This disc forms the lower end of a piston in a 140 mm glass tube and spreads liquid evenly over a resin bed. Datum: its underside, to which a porous PP mesh, 139.4 mm across, is fixed.

A wiper ring, 136.4 mm bore and 8.7 mm high, rests on it 2.5 mm up and needs a 2.5 mm O-ring behind its lower edge. The piston body sits on it at 8 mm and has a 20.2 mm hole in the middle. Through that hole comes an M10 × 1 stud, which hangs from a shoulder on the body at 17 mm, is threaded down to 8 mm and draws disc and body together. Its 6.8 mm tip ends at 3.7 mm, brings the liquid through a 3.2 mm bore and seals on a 4 × 1.5 O-ring. The bed pushes back with up to 8 bar. Sodium hydroxide, ethanol. 100 a year.

Since the mesh is PP, I make the disc of PP too: the two fuse on a hot plate, with no glue near the product. It is turned, then the channels are milled.

Eight spokes and thirteen rings, 1 mm deep and 3.175 mm wide, lead from a 12 mm well to within 2.9 mm of the glass. One cutter makes them all. The ribs between the rings, 1.5 mm wide, carry the mesh against the bed.

The 2.5 mm rim, 139.4 mm across, carries the wiper ring. Above it the neck is 132.4 mm, which leaves the O-ring 2.0 mm and squeezes it 20%. A 136 mm rib keeps the O-ring in place during assembly.

A 20 mm socket takes the M10 × 1 stud. It ends at 16.8 mm, 0.2 mm below the shoulder, so the stud pulls the disc tight against the body. A 7 mm seat at 2.5 mm leaves the small O-ring 1.2 mm.

The model, in CadQuery:

```python
"""Upper distributor. Its rim carries the scraper; the feed hub screws into its socket and draws it against the adapter body."""

import cadquery as cq

PORT_PITCH = 1
FLOW_D = 3.2
FEED_SEAT_D = 7
DISC_PLAY = 0.2
MESH_D = 139.4
RIM_T = 2.5
CHANNEL_N, CHANNEL_W, CHANNEL_DEPTH, WELL_D, RING_FIRST, RING_PITCH, RING_N = 8, 3.175, 1, 12, 9.1, 4.7, 13
CHANNEL_RINGS = [RING_FIRST + k * RING_PITCH for k in range(RING_N)]
CUP_FLOOR = 17
DISTRIBUTOR_T = 8
NOSE_D = 136
NOSE_GROOVE_W = 3.4
DISTRIBUTOR_ROOT = 132.4  # 0.2 more than the piston body's own O-ring neck, which is PEEK: PP shrinks more in the cold
SOCKET_D = 20
SOCKET_TAP = 6.5
SOCKET_FLOOR = 5
HUB_THREAD = 10


def channels():
    """Spokes and close rings spread the flow from the middle to the wall, behind the mesh."""
    s = cq.Sketch()
    for r in reversed(CHANNEL_RINGS):
        s = s.circle(r + CHANNEL_W / 2).circle(r - CHANNEL_W / 2, mode="s")
    s = s.parray(CHANNEL_RINGS[-1] / 2, 0, 360, CHANNEL_N).rect(CHANNEL_RINGS[-1], CHANNEL_W).reset()
    return s.circle(WELL_D / 2).clean()


top = CUP_FLOOR - DISC_PLAY

result = (
    cq.Workplane("XY")
    .circle(MESH_D / 2).extrude(RIM_T)
    .faces(">Z").workplane().circle(DISTRIBUTOR_ROOT / 2).extrude(NOSE_GROOVE_W)
    .faces(">Z").workplane().circle(NOSE_D / 2).extrude(DISTRIBUTOR_T - RIM_T - NOSE_GROOVE_W)
    .faces(">Z").workplane().circle(SOCKET_D / 2).extrude(top - DISTRIBUTOR_T)
    .faces(">Z").workplane().hole(HUB_THREAD, top - SOCKET_TAP)  # M10 x 1
    .faces(">Z").workplane().hole(HUB_THREAD - PORT_PITCH, top - SOCKET_FLOOR)
    .faces(">Z").workplane().hole(FEED_SEAT_D, top - RIM_T)
    .faces(">Z").workplane().hole(FLOW_D)
    .cut(cq.Workplane("XY").placeSketch(channels()).extrude(CHANNEL_DEPTH))
)
```
